The right wall of a benchtop machine's base, which also carries one column of its bridge. Datum: x from the base's centre line, y from mid-deck to the rear, z from the bench.
- Outer face at x = 240. Floor sheet below z = 16.5; deck sheet from z = 123.5 to 125, its edge at x = 211.5.
- Two cross members, 12 thick, end at x = 231, y = ±247; M5 threads at z = 97 and 112.
- The column lies flat on the outer face from y = 150 to 260: M6 at y = 165 and 230, 5 mm dowels at y = 200, all at z = 31 and 103.
- Cables pass into the column through 38 x 44 at y = 198, z = 64.
- Feet (M6) at x = 220, y = -275 and 235; floor screws (M4) at x = 220, y = -170, -20 and 130.
- 1.5 mm panels close both ends: the rear one upright, outside at y = 260; the front one upright at y = -307 up to z = 59, then leaning back 35° to y = -260.
- Load: 200 N a foot; the machine may be lifted by its bridge, 200 N a side.
- 400 a year.

The section is the same along the whole length, so one 6063 extrusion gives wall, deck rebate and foot flange together. The ends are milled to follow the panels' inside.

The web is 4.5 mm thick, but 9 mm below z = 40 and above z = 88. The column's M6 threads and dowels lie in these bands and get 9 mm of metal. The cable window, from z = 42 to 86, falls in the thin part between them.

The M5 screws into the cross members are countersunk, because the column covers the rear pair and must lie flat. The deck rests in a rebate, on a lip 6 mm wide and 3 mm thick, flush with the top. The bottom flange is 34 wide and 6 thick; the feet screw into it, and so do three M4 screws for the floor.

CAD program (CadQuery, mm):

```python
"""Right side."""

import math
import cadquery as cq

CLEAR = {3: 3.4, 4: 4.5, 5: 5.5, 6: 6.6}  # ISO 273 clearance holes
SHEET = 1.5
DOWEL_PRESS = 4.98
BASE_X, DECK_Y, DECK_Z = 240, 240, 125  # half width, half length of the open deck, height
STRIP = 20  # top flange of the front and rear panels
BACK_Y = DECK_Y + STRIP
FOOT_H = 15
FLOOR_Z = FOOT_H + SHEET
SLOPE, SLOPE_L = 35, 82  # the console leans back from upright
NOSE_Y = -BACK_Y - SLOPE_L * math.sin(math.radians(SLOPE))
SIDE_W, SIDE_SEAM, SIDE_WEB, SIDE_BAND, SIDE_TOP, SIDE_FOOT = 34, 28, 4.5, 9, 4.5, 6
SIDE_BANDS_Z = (40, 88)  # the web is thick below and above these, for the column's bolts
CROSS_Y = 247
CROSS_X = BASE_X - SIDE_BAND
CROSS_SCREWS_Z = (97, 112)
FEET = [(x, y) for x in (-220, 220) for y in (-275, 235)]
FLOOR_SCREWS = [(x, y) for x in (-220, 220) for y in (-170, -20, 130)]
BASE_BOLTS = [(y, z) for y in (165, 230) for z in (31, 103)]
BASE_DOWELS = [(200, 31), (200, 103)]
LOW_WAY = (198, 64, 38, 44)
WAY_R = 8
CONSOLE = cq.Plane(
    origin=(0, -BACK_Y, DECK_Z + SHEET),
    xDir=(1, 0, 0),
    normal=(0, -math.cos(math.radians(SLOPE)), math.sin(math.radians(SLOPE))),
)


def side_section():
    """The right side profile, seen along y."""
    inner, seam, web = BASE_X - SIDE_W, BASE_X - SIDE_SEAM, BASE_X - SIDE_WEB
    points = [
        (inner, FLOOR_Z),
        (BASE_X, FLOOR_Z),
        (BASE_X, DECK_Z),
        (seam, DECK_Z),  # the deck lies in the rebate
        (seam, DECK_Z - SHEET),
        (inner, DECK_Z - SHEET),
        (inner, DECK_Z - SIDE_TOP),
        (CROSS_X, DECK_Z - SIDE_TOP),
        (CROSS_X, SIDE_BANDS_Z[1]),
        (web, SIDE_BANDS_Z[1]),
        (web, SIDE_BANDS_Z[0]),
        (CROSS_X, SIDE_BANDS_Z[0]),
        (CROSS_X, FLOOR_Z + SIDE_FOOT),
        (inner, FLOOR_Z + SIDE_FOOT),
    ]
    return cq.Sketch().polygon(points + points[:1]).vertices().fillet(0.4)


cable_way = True

console = cq.Workplane(CONSOLE).workplane(offset=-SHEET).plane
top, knee = (
    console.toWorldCoords((0, -v, 0))
    for v in (
        SHEET * math.tan(math.radians(90 - SLOPE) / 2),
        SLOPE_L - SHEET * math.tan(math.radians(SLOPE) / 2),
    )
)

# the ends follow the inside of the panels
outline = (
    cq.Workplane("YZ")
    .polyline([(knee.y, 0), (BACK_Y - SHEET, 0), (BACK_Y - SHEET, DECK_Z), (top.y, DECK_Z), (knee.y, knee.z)])
    .close()
    .extrude(BASE_X)
    .edges("|X")
    .filter(lambda e: e.Center().z > 1)
    .fillet(2)
)

part = (
    cq.Workplane("XZ", origin=(0, BACK_Y - SHEET, 0))
    .placeSketch(side_section())
    .extrude(BACK_Y - NOSE_Y - 2 * SHEET)
    .intersect(outline)
)

outside = cq.Workplane("YZ", origin=(BASE_X, 0, 0))
part = (
    part.copyWorkplane(outside)
    .pushPoints([(s * CROSS_Y, z) for s in (-1, 1) for z in CROSS_SCREWS_Z])
    .cskHole(CLEAR[5], 2 * 1.125 * 5, 90, depth=SIDE_BAND)
)
part = part.copyWorkplane(outside).pushPoints(BASE_BOLTS).hole(6, SIDE_BAND)
part = part.copyWorkplane(outside).pushPoints(BASE_DOWELS).hole(DOWEL_PRESS, SIDE_BAND)

underside = cq.Workplane("XY", origin=(0, 0, FLOOR_Z))
part = (
    part.copyWorkplane(underside)
    .pushPoints([(x, y) for x, y in FEET if x > 0])
    .circle(6 / 2)
    .cutBlind(SIDE_FOOT)
)
part = (
    part.copyWorkplane(underside)
    .pushPoints([(x, y) for x, y in FLOOR_SCREWS if x > 0])
    .circle(4 / 2)
    .cutBlind(SIDE_FOOT)
)

if cable_way:
    window = cq.Sketch().push([LOW_WAY[:2]]).rect(*LOW_WAY[2:]).reset().vertices().fillet(WAY_R)
    part = part.copyWorkplane(outside).placeSketch(window).cutBlind(-SIDE_WEB)

result = part
```
